This part joins the upper-arm rotator of a powered prosthetic arm to the wearer's socket, and passes on 10 N m of twist and about 7 N m of bending; ten are needed a year. Heights count from the seat of the rotator's gear ring, which is 50 mm across, 6 high and held by six M3 screws on a 44 mm circle, inside a carrier rim 62 mm across that ends at 3; the motor stands at 13 with a 40 mm spigot, a 53 mm flange and six M2 screws on 49 mm, turned 15° from the others. The socket frame rests at 40.5 with a 53.7 mm spigot and six lugs, 9.7 wide, 3.5 deep and out to a radius of 29, midway between six straps 11 mm wide, in line with the gear's screws and reaching down to 25.7, whose inner faces lie 30 mm from the axis and whose M3 screws sit at 31.5, and a bonded band of 62.3 mm bore surrounds it from 14.5 to 38.5.

Nearly everything here is round and has to share one axis, so I turn it from 7075 aluminium and mill only the flats and notches. A floor from 6 to 13 mm separates gear and motor. The gear's screw heads sink 4.5 mm into it, so the motor's flange lies flat above them, and the M2 threads run through its full 7 mm.

Above the floor a tube of 62 mm outside and 54 inside clears the motor's flange by 0.5 mm all round. Six flats leave 3 mm of wall for the straps' M3 threads. The twist should not hang on those screws, so six notches, 10 wide and 4 deep, take the socket's lugs: 10 N m at a radius of 28 mm is 60 N on each. Below, a rim centres on the gear ring and stops 0.2 mm short of the carrier, so the screws clamp the ring and not the rim. Six 3 mm holes in a groove take a pin spanner.

CAD program (CadQuery, mm):

```python
"""Socket adapter."""

from math import cos, radians, sin
import cadquery as cq

CLEAR = {3: 3.4}
COUNTERBORE = {3: 6}
LEAD_IN = 0.3
GEAR_OD, GEAR_W, GEAR_PCD = 50, 6, 44
STATOR_D = 40
MOTOR_PCD = 49
MOTOR_CLOCK = 15
HUMERAL_D, HUMERAL_MOTOR_Z, HUMERAL_SEAT = 62, 13, 100.5
ADAPTER_TOP, ADAPTER_BORE, ADAPTER_FLAT, ADAPTER_FLAT_Z = 40.5, 54, 30, 25.5
ADAPTER_NOTCH = (10, 4)
ADAPTER_GROOVE_Z, SPANNER_HOLE = 9, (3, 3)
STRUT_SCREW_Z = 132


def level(z):
    return cq.Workplane("XY", origin=(0, 0, z))


def radial(r, angle, z):
    """A place on a round wall: Z points outward, Y up."""
    c, s = cos(radians(angle)), sin(radians(angle))
    return cq.Workplane(cq.Plane(origin=(r * c, r * s, z), xDir=(-s, c, 0), normal=(c, s, 0)))


def vee(d, z):
    """The corners of a shallow groove round the outside, from below."""
    return [(d, z - 1.4), (d - 1.2, z - 0.3), (d - 1.2, z + 0.3), (d, z + 1.4)]


# (diameter, z) corners of the half section
SOCKET_ADAPTER = [(GEAR_OD, 3.2), (HUMERAL_D, 3.2), *vee(HUMERAL_D, ADAPTER_GROOVE_Z), (HUMERAL_D, ADAPTER_TOP), (ADAPTER_BORE, ADAPTER_TOP),
                  (ADAPTER_BORE, HUMERAL_MOTOR_Z), (STATOR_D, HUMERAL_MOTOR_Z), (STATOR_D, 8.5), (37.5, 8.5), (37.5, GEAR_W), (GEAR_OD, GEAR_W)]
INNER, OUTER = cq.selectors.RadiusNthSelector(0), cq.selectors.RadiusNthSelector(-1)

adapter = (
    cq.Workplane("XZ")
    .polyline([(d / 2, z) for d, z in SOCKET_ADAPTER])
    .close()
    .revolve(360, (0, 0), (0, 1))
    .faces("<Z").edges(INNER).chamfer(LEAD_IN)
    .faces("<Z").edges(OUTER).chamfer(0.6)
    .faces(">Z").edges(INNER).chamfer(LEAD_IN)
    .faces(">Z").edges(OUTER).chamfer(0.5)
)

adapter = (
    adapter.copyWorkplane(level(HUMERAL_MOTOR_Z))
    .polarArray(GEAR_PCD / 2, 0, 360, 6)
    .cboreHole(CLEAR[3], COUNTERBORE[3], HUMERAL_MOTOR_Z - 8.5, HUMERAL_MOTOR_Z - GEAR_W)
)

motor_screws = level(HUMERAL_MOTOR_Z).polarArray(MOTOR_PCD / 2, MOTOR_CLOCK, 360, 6).circle(2 / 2).extrude(-HUMERAL_MOTOR_Z)
adapter = adapter.cut(motor_screws)
tap_entries = level(GEAR_W).polarArray(MOTOR_PCD / 2, MOTOR_CLOCK, 360, 6).circle(2.8 / 2).extrude(-GEAR_W)  # the tap's way in
adapter = adapter.cut(tap_entries)

flats = level(ADAPTER_FLAT_Z).polarArray(ADAPTER_FLAT + 1, 0, 360, 6).rect(2, 20).extrude(20)
adapter = adapter.cut(flats)

for k in range(6):
    thread = radial(ADAPTER_FLAT, 60 * k, STRUT_SCREW_Z - HUMERAL_SEAT).circle(3 / 2).extrude(-4)
    spanner_hole = radial(HUMERAL_D / 2, 30 + 60 * k, ADAPTER_GROOVE_Z).circle(SPANNER_HOLE[0] / 2).extrude(-SPANNER_HOLE[1])
    adapter = adapter.cut(thread).cut(spanner_hole)

# the socket's lugs take the torque here
notches = level(ADAPTER_TOP).polarArray(ADAPTER_FLAT, 30, 360, 6).rect(10, ADAPTER_NOTCH[0]).extrude(-ADAPTER_NOTCH[1])
adapter = adapter.cut(notches)

result = adapter
```
